- Locks a robot joint: a spring raises it into the path of a star wheel, and a solenoid pushes it down again.
- Datum: housing floor, z = 0, on the pin's axis; stroke 2.5 mm.
- Guides: a bush with a 5 mm bore, z -5 to 0, chamfered 0.3 mm at its top, and a holder with a 5.1 mm bore, z 16 to 21.8.
- Spring: Ø2.8, standing at z = -7.6 in a Ø6.8 blind hole; 7.8 mm long with the pin down.
- Solenoid rod: Ø2.5, ends at z = 19.0 when powered.
- Star: arms at z 3.6 to 5.1, whose tips pass 3 mm from the pin's axis. They must run free when powered and be caught when not.
- Other turning parts come within 8.2 mm of the axis, and within 6.7 mm above z = 11.
- Side load 245 N, as a blow from up to 3,030 rpm.
- 4,500 needed yearly.

The pin has to slide easily and take a hard side blow, so it is 42CrMo4, turned, hardened and ground to Ø4.94 for its two guides.

The star's tips pass 3 mm away, so the stem alone would never touch them. A head Ø11 × 2.8 mm overlaps them by 2.5 mm and stays 2.7 mm clear of the other turning parts. Powered, its top is at 3.0 mm, 0.6 mm under the star; released, it spans 2.7 to 5.5 mm and covers the arms.

Guides on both sides of the head keep the bending low. 245 N gives about 90 MPa beside the head, and R0.5 at both of its roots eases the blow, whose effect is still to be tested.

The spring sits in a Ø3 bore, 7.4 mm deep, in the tail, so it needs no length of its own. The upper end reaches z = 19.0 to meet the rod.

The part in CadQuery (millimetres):

```python
"""Arm brake pin. Its z = 0 is the underside of the head, 0.2 mm above the housing floor when powered."""

import cadquery as cq

BEARINGS = {6801: (12, 21, 5), 6803: (17, 26, 5), 6805: (25, 37, 7)}
EDGE = 0.3
BRAKE_STEM = 5
BRAKE_HEAD = 11
BRAKE_HEAD_H = 2.8
BRAKE_LIFT = 0.2
BRAKE_TIP = 18.8
BRAKE_PLAY = 0.06
BRAKE_ROOT = 0.5
BRAKE_FLOOR = 0.9
SPRING_SEAT = 3
SPRING_FITTED = 7.8

bearing_d, bearing_w = BEARINGS[6805][1:]
brake_hole = bearing_w + 1.5 - BRAKE_FLOOR


def brake_pin():
    """It runs in a bush below its head and in the solenoid's holder above; its spring lies in its tail."""
    stem, head = (BRAKE_STEM - BRAKE_PLAY) / 2, BRAKE_HEAD / 2
    tail, spring = BRAKE_LIFT - brake_hole, SPRING_FITTED - brake_hole - BRAKE_LIFT
    rod = cq.Workplane("XY", origin=(0, 0, tail)).circle(stem).extrude(BRAKE_TIP - tail).faces("<Z or >Z").edges().chamfer(EDGE)
    pin = cq.Workplane("XY").circle(head).extrude(BRAKE_HEAD_H).faces("<Z or >Z").edges().chamfer(EDGE).union(rod)
    at_head = cq.selectors.BoxSelector((-BRAKE_STEM / 2 - 0.1, -BRAKE_STEM / 2 - 0.1, -0.1),
                                       (BRAKE_STEM / 2 + 0.1, BRAKE_STEM / 2 + 0.1, BRAKE_HEAD_H + 0.1), boundingbox=True)
    pin = pin.edges(at_head).fillet(BRAKE_ROOT)
    return pin.cut(cq.Workplane("XY", origin=(0, 0, tail)).circle(SPRING_SEAT / 2).extrude(spring - tail))


result = brake_pin()
```
